A toothed belt drives a carrier along a track. At the far end it turns round an idler pulley, whose mounting must also set the belt's tension.

Datum: the idler's nominal axis on the track's flat top; +x points away from the motor.
- The track has M4 threads at x = 22, y = ±14 mm. It is solid under the idler.
- The idler turns on a sleeve 8 mm in diameter and 20.7 long, clamped by an M5 x 25 screw from above.
- The belt's middle runs 16 mm above the track.
- Both strands together pull up to 200 N toward the motor.
- Take up at least 12 mm of belt length.
- The track's rear edge is at y = 31.6; a screw head lies at x = -38, y = 22.
- Damp, with occasional splashes.
- One per machine, 200 machines a year.

Since the belt doubles back, moving the idler 1 mm takes up 2 mm of belt. I use a flat plate with two slots, 13 x 5 mm, along the belt. An M4 screw can travel 9 mm in them, which takes up 18 mm.

The plate is 304, 4.76 mm thick and 48 x 44 mm, laser cut. The idler's hole is threaded M5 in the plate, because the solid track leaves no room for a nut. With the sleeve clamped, the screw enters 4.3 mm and stops about 0.5 mm above the track, so it can't jack the plate up.

Belt pull at 16 mm height tries to tip the plate over its front edge, 14 mm ahead of the axis. The screws are 31.5 to 40.5 mm behind that edge, depending on the setting, and hold at most 200 x 16 / 31.5 = 102 N between them. At the threaded hole the plate bends to about 14 MPa at most. Friction under the two screw heads keeps the setting.

CAD program (FreeCAD, mm):

```python
"""Idler slide."""

import FreeCAD as App
import Part
from FreeCAD import Vector

HEAVY = 4.76


def slot(length, width, x, y):
    r = width / 2
    c = length / 2 - r
    outline = Part.Wire([
        Part.LineSegment(Vector(x - c, y - r, 0), Vector(x + c, y - r, 0)).toShape(),
        Part.Arc(Vector(x + c, y - r, 0), Vector(x + c + r, y, 0), Vector(x + c, y + r, 0)).toShape(),
        Part.LineSegment(Vector(x + c, y + r, 0), Vector(x - c, y + r, 0)).toShape(),
        Part.Arc(Vector(x - c, y + r, 0), Vector(x - c - r, y, 0), Vector(x - c, y - r, 0)).toShape(),
    ])
    return Part.Face(outline).extrude(Vector(0, 0, HEAVY))


IDLER_SCREWS = [(22, -14), (22, 14)]

part = Part.makeBox(34 + 14, 22 + 22, HEAVY, Vector(-14, -22, 0))
part = part.makeFillet(4, [e for e in part.Edges if abs(e.Length - HEAVY) < 1e-6])
for x, y in IDLER_SCREWS:
    part = part.cut(slot(13, 5, x, y))
part = part.cut(Part.makeCylinder(5 / 2, 60, Vector(0, 0, -30)))

result = part
Part.show(result)
```
